Close the left end of an indoor switchgear row with one wall; 150 a year. Rooms are damp, and its outer side stays in sight. x runs inward from that side, y back from the cover faces, z up from the floor.

- Tank, against the inside: four M8 screws at y 405 and 840, z 428 and 1,512, carrying up to 2,450 N, half a block.
- Floor: a 2 mm sheet that runs forward to y 10. Two cross rails end here, tops at z 684 and 1,590.
- Covers, seated at y 25: M5 screws at x 14, z 720, 1,132, 1,424 and 1,519; two studs (neck 5, head 7.8) at x 14, z 412 and 622, entering 23 mm higher.
- Back sheet, seated at y 958: M5 screws at x 18, z 300 and 1,200. It folds over as the roof at z 1,588.
- Earth bar, 30 × 5 mm, pushed in from the left: centre y 237, underside z 30.

This wall holds one side of the tank and gives the covers, rails and back sheet something to seat on. I make it from 2 mm DC01 sheet, cut flat and folded, then painted, because bare steel would rust in a damp room.

The section is a U. A 36 mm front flange takes the covers and the rails' ends, and a 30 mm rear flange takes the back sheet. Both also stiffen the long edges.

Each tank screw carries 2,450 / 4 = 613 N, which presses on the sheet with 613 / (8 × 2) = 38 MPa.

Two millimetres hold only 2.5 turns of M5, so each thread is extruded into a collar, 3.8 mm long in all. The studs drop from 9 mm holes into 5.4 mm slots.

The earth bar passes a 32 × 8 mm slot. A notch at the front foot lets the floor sheet through, and one at the top rear clears the roof's bend.

CAD program (CadQuery, mm):

```python
"""Left end wall, flanges toward +x. Outer face in x = 0."""

import cadquery as cq

ROW_D = 960
SHEET = 2  # frame and covers; every sheet is bent at an inside radius of one thickness
CLEAR = {5: 5.5, 6: 6.6, 8: 9, 10: 11}
COLLAR_H = 1.8  # extruded round each M5 thread in sheet
FRAME_Y, FRAME_H, POST_W = 25, 1590, 36
EAR_Y = (405, 840)
FRAME_BOLTS = [(y, z) for y in EAR_Y for z in (428, 1512)]  # (y, z)
BACK_SCREW_IN, BACK_SCREW_Z = 18, (300, 1200)
EARTH_Y = 237
EARTH_BAR_Z = 30
EARTH_BAR_W = 30
EARTH_BAR_T = 5
SCREW_IN = 14
COVER_LIFT = 23
STUD_Z = 622
DRIVE_SCREW_Z, STRIP_ROW = (720, 1132, 1424), 1519
STUD_D = 8
STUD_NECK = 5
WIDE_STUDS = [(-386, STUD_Z), (-14, STUD_Z), (-386, 412), (386, 210)]  # from the block's middle


def front(y):
    """Sketches on it are in (u, z); a negative amount extrudes backward."""
    return cq.Workplane("XZ", origin=(0, y, 0))


def collars(body, plane, places, way):
    """Tapped M5, extruded that way through the sheet."""
    height = way * (SHEET + COLLAR_H)
    body = body.union(plane.pushPoints(places).circle((5 + SHEET) / 2).extrude(height))
    return body.cut(plane.pushPoints(places).circle(5 / 2).extrude(height))


def keyholes(places):
    """A cover stud drops COVER_LIFT from the wide end."""
    neck = STUD_NECK + 0.4
    return (
        front(FRAME_Y)
        .pushPoints([(x, z + (COVER_LIFT + 0.2) / 2) for x, z in places])
        .slot2D(COVER_LIFT - 0.2 + neck, neck, 90)
        .extrude(-SHEET)
        .pushPoints([(x, z + COVER_LIFT) for x, z in places])
        .circle((STUD_D + 1) / 2)
        .extrude(-SHEET)
    )


top, back = FRAME_H - SHEET, ROW_D - SHEET
inside, outside = SHEET, 2 * SHEET  # bend radii

wall = (
    cq.Workplane("XY")
    .moveTo(POST_W, FRAME_Y)
    .lineTo(outside, FRAME_Y)
    .tangentArcPoint((-outside, outside))
    .lineTo(0, back - outside)
    .tangentArcPoint((outside, outside))
    .lineTo(30, back)
    .lineTo(30, back - SHEET)
    .lineTo(SHEET + inside, back - SHEET)
    .tangentArcPoint((-inside, -inside))
    .lineTo(SHEET, FRAME_Y + SHEET + inside)
    .tangentArcPoint((inside, -inside))
    .lineTo(POST_W, FRAME_Y + SHEET)
    .close()
    .extrude(top)
)

# the floor pan passes under the flange
wall = wall.cut(
    cq.Workplane("XY").box(POST_W, 2 * SHEET, SHEET, centered=False).translate((0, FRAME_Y, 0))
)
# room for the roof's bend
wall = wall.cut(
    cq.Workplane("XY").box(POST_W, 8, 4, centered=False).translate((0, ROW_D - 8, top - 4))
)

wall = wall.cut(keyholes([(SCREW_IN, z) for z in sorted({z for x, z in WIDE_STUDS if x < 0})]))
wall = collars(wall, front(FRAME_Y), [(SCREW_IN, z) for z in (*DRIVE_SCREW_Z, STRIP_ROW)], -1)
wall = collars(wall, front(back), [(BACK_SCREW_IN, z) for z in BACK_SCREW_Z], 1)

wall = wall.cut(cq.Workplane("YZ").pushPoints(FRAME_BOLTS).circle(CLEAR[8] / 2).extrude(SHEET))
# the earth bar is pushed in through this slot, and ends inside the wall
wall = wall.cut(
    cq.Workplane("YZ")
    .center(EARTH_Y, EARTH_BAR_Z + (EARTH_BAR_T + 2.8 - 0.2) / 2)
    .rect(EARTH_BAR_W + 2, EARTH_BAR_T + 3)
    .extrude(SHEET)
)

result = wall
```
